Four wells in an artificial rock give access to ground anchors, and each needs a lid that visitors won't notice. That makes 120 a year.

Take the top of the plywood deck inside the rock as datum. The well is a 100 mm hole through the deck. Above it, the rock's own foam is bored to 125 mm, and its surface lies about 40 mm over the deck, give or take a few millimetres. An artificial fern of about 120 g stands on the lid; its stem is 10 mm thick and goes in 20 mm. Installers lift the lid by this fern, with no tools, set the anchor and put the lid back. It must then stay put in wind and rain, and must not drop down the well.

The lid has to hold without a catch and still come out by hand, so I make it of foam and let it squeeze. At 130 mm it is 5 mm larger than its bore, a 4% squeeze that grips all round.

It rests on the deck, where the 100 mm hole leaves a ledge 12.5 mm wide, so it can't fall through. At 40 mm thick its top comes level with the rock.

A plain disc is enough. It is sawn from round foam and drilled, with no mould. The 10 mm hole goes right through, so its depth needs no care; the fern's stem fills the upper 20 mm and is glued there. It sits in the centre, so a pull on the fern lifts the plug straight. A sealing coat in the rock's colour keeps water out of the cut foam.

The part in OpenSCAD (millimetres):

```openscad
// Anchor plug.

$fn = 256;

FERN_STEM = 10;
PLUG_D = 130;
PLUG_HIGH = 40;
eps = 0.01;

module ring(outside, bore, thick) {
    difference() {
        cylinder(d = outside, h = thick);
        translate([0, 0, -eps])
            cylinder(d = bore, h = thick + 2 * eps);
    }
}

ring(outside = PLUG_D, bore = FERN_STEM, thick = PLUG_HIGH);
```
